Job: the pivot on the operator's side of a tilting mixer drum. It carries half the drum's weight and passes the torque of handwheel and tilt lock to the drum's carrier.

Positions run along the tilt axis from the drum's axis.
- Carrier: a 42 mm steel tube meets the pivot at right angles, centred at 357 mm; its end is coped for a 50 mm cylinder.
- Fixed bush: bore 42 mm, from 382 to 422 mm. It is welded in place, so it may sit slightly askew. Greased; a few slow turns an hour.
- Handwheel sleeve: bore 25 mm, from 430 to 487 mm, with an 8 mm cross hole at 468 mm. It must come off for assembly.
- Load: 880 N in the bush, 70 Nm from the sleeve.
- Grit and rinsing water.
- Needed: 20,000 a year.

Three neighbours in a row call for three diameters, so this is a stepped bar turned from S355, which also welds well to the carrier.

The first step, 50 mm across from 335 to 381 mm, fills the coped tube end over its full width. Its shoulder stops 1 mm short of the bush. The journal is 41.5 mm: the 0.5 mm of play lets it turn in a bush that welding has pulled askew. Pressure there is only 880/(41.5 × 40) = 0.53 MPa, so grease is enough.

From 423 mm on, the bar drops to 24.7 mm and slides into the sleeve. An 8 mm cross hole at 468 mm takes a spring pin, which carries the torque and can be driven out again. The hole makes this the weakest section in torsion; 70 Nm gives about 33 MPa there. Both ends are chamfered to enter easily. The fits are masked when the welded carrier is coated.

The part in CadQuery (millimetres):

```python
"""Stub."""

import cadquery as cq

BUSH_BORE = 42
BUSH_X = 382
BOSS_D = 50
JOURNAL = BUSH_BORE - 0.5
PIVOT_SHOULDER = BUSH_X - 1
STUB_X, STUB_STEP, STUB_END, STUB_PIN_X, STUB_PIN = 335, 423, 484, 468, 8
EDGE = 1  # twice the chamfer on the bar's ends
SLEEVE_BORE = 25


def turned(*steps):
    """A stepped shaft along z, from (diameter, from, to) of each step, with both ends chamfered."""
    part = cq.Workplane("XY")
    for d, start, end in steps:
        part = part.union(cq.Workplane("XY", origin=(0, 0, start)).circle(d / 2).extrude(end - start))
    return part.faces("<Z or >Z").edges().chamfer(EDGE / 2)


STUB_STEPS = (BOSS_D, STUB_X, PIVOT_SHOULDER), (JOURNAL, PIVOT_SHOULDER, STUB_STEP), (SLEEVE_BORE - 0.3, STUB_STEP, STUB_END)

stub = turned(*STUB_STEPS).cut(
    cq.Workplane("YZ", origin=(0, 0, STUB_PIN_X)).circle(STUB_PIN / 2).extrude(BOSS_D, both=True)
)

result = stub
```
